- Carries an actuator's torque through a turbocharger's housing to its vanes.
- Runs in a bush with a 7 mm bore, 14.5 mm long. Datum: the bush's inner end.
- Each end carries a flat arm 2.5 mm thick with a 6 mm round hole. The arms must lie just clear of the bush's two ends and keep the spindle from falling out.
- Torque: 2 N m from arm to arm, when the actuator stalls against a stop.
- Temperature: up to 500 °C, without oil, in exhaust gas.
- Yearly need: 20,000.

The whole torque passes through the ends that carry the arms, so they set the size. A tenon of 5.9 mm sees 16 × 2,000/(π × 5.9³) = 50 MPa of shear, equal to 86 MPa in tension. Stainless 304 yields at about 92 MPa at 500 °C. The margin is thin, and a 5 mm tenon at 141 MPa would yield.

The body is 6.9 mm across, which leaves 0.1 mm of play in the bush for heat and soot. It is 14.7 mm long between shoulders, so the arms keep 0.2 mm of end float.

Each tenon is 2.5 mm long and ends flush with its arm, where a weld round the end can join them. 304 welds without hardening. The plain stepped shape is turned from bar in one chucking.

CAD program (OpenSCAD, mm):

```openscad
// Crank spindle, along Z. The origin is at its mid-length: 7.25 mm from the
// bush's inner end, with the end float shared equally.

$fn = 96;

SPINDLE_D = 7;
SPINDLE_PLAY = 0.1;
CRANK_FLOAT = 0.2;
BUSH_L = 13;
BUSH_FLANGE_H = 1.5;
ARM_T = 2.5;
TENON_D = 6;
TENON_PLAY = 0.1;
SPINDLE_L = BUSH_FLANGE_H + BUSH_L + CRANK_FLOAT;

module spindle() {
    union() {
        cylinder(d = SPINDLE_D - SPINDLE_PLAY, h = SPINDLE_L, center = true);
        cylinder(d = TENON_D - TENON_PLAY, h = SPINDLE_L + 2 * ARM_T, center = true);
    }
}

spindle();
```
